An 11.5 kg benchtop instrument stands on four feet, which must not slide when a user pushes a side switch with 6 N, nor mark the bench. Each is fixed below a flat round pad, 27 mm across and 26 mm above the bench, with a 3.5 mm hole 14 mm deep in its middle. Should the instrument rock on two feet, one carries 11.5 x 9.81 / 2 = 56 N; the bench is wiped with 70% ethanol, and 4,000 feet are needed a year.

Grip and a soft footprint call for rubber, and EPDM bears ethanol. It is compression moulded in one piece, 26 mm high to fill the space under the pad.

The outside widens from 21 mm at the bench to the pad's 27 mm, which makes the foot steady against a sideways push. On the bench stands a flat ring of about 173 mm², so 56 N gives 56 / 173 = 0.3 MPa, a light load for solid rubber.

A 4.2 mm tapping screw with a washer holds it through a 4.5 mm hole. The washer bears on a 5 mm web at the top of a 21 mm deep recess. That keeps the screw's head more than 16 mm above the bench, where it can't scratch even when the rubber is squeezed. The recess widens from 10 to 11 mm toward its mouth, so it takes a 9 mm washer and slips off the mould's core.

CAD program (CadQuery, mm):

```python
"""Foot."""

import cadquery as cq

FOOT_D, FOOT_H = 27, 26

profile = (
    cq.Sketch()
    .polygon(
        [
            (5.5, 0),
            (10.5, 0),
            (FOOT_D / 2 - 0.3, 16),
            (FOOT_D / 2, FOOT_H),
            (2.25, FOOT_H),
            (2.25, FOOT_H - 5),
            (5, FOOT_H - 5),
            (5.5, 0),
        ]
    )
    .vertices(cq.selectors.NearestToPointSelector((10.5, 0, 0)))
    .fillet(1.5)
    .reset()
    .vertices(cq.selectors.NearestToPointSelector((FOOT_D / 2 - 0.3, 16, 0)))
    .fillet(30)
    .reset()
)

# A body of revolution about z from (radius, z).
result = cq.Workplane("XZ").placeSketch(profile).revolve(360, (0, 0, 0), (0, 1, 0))
```
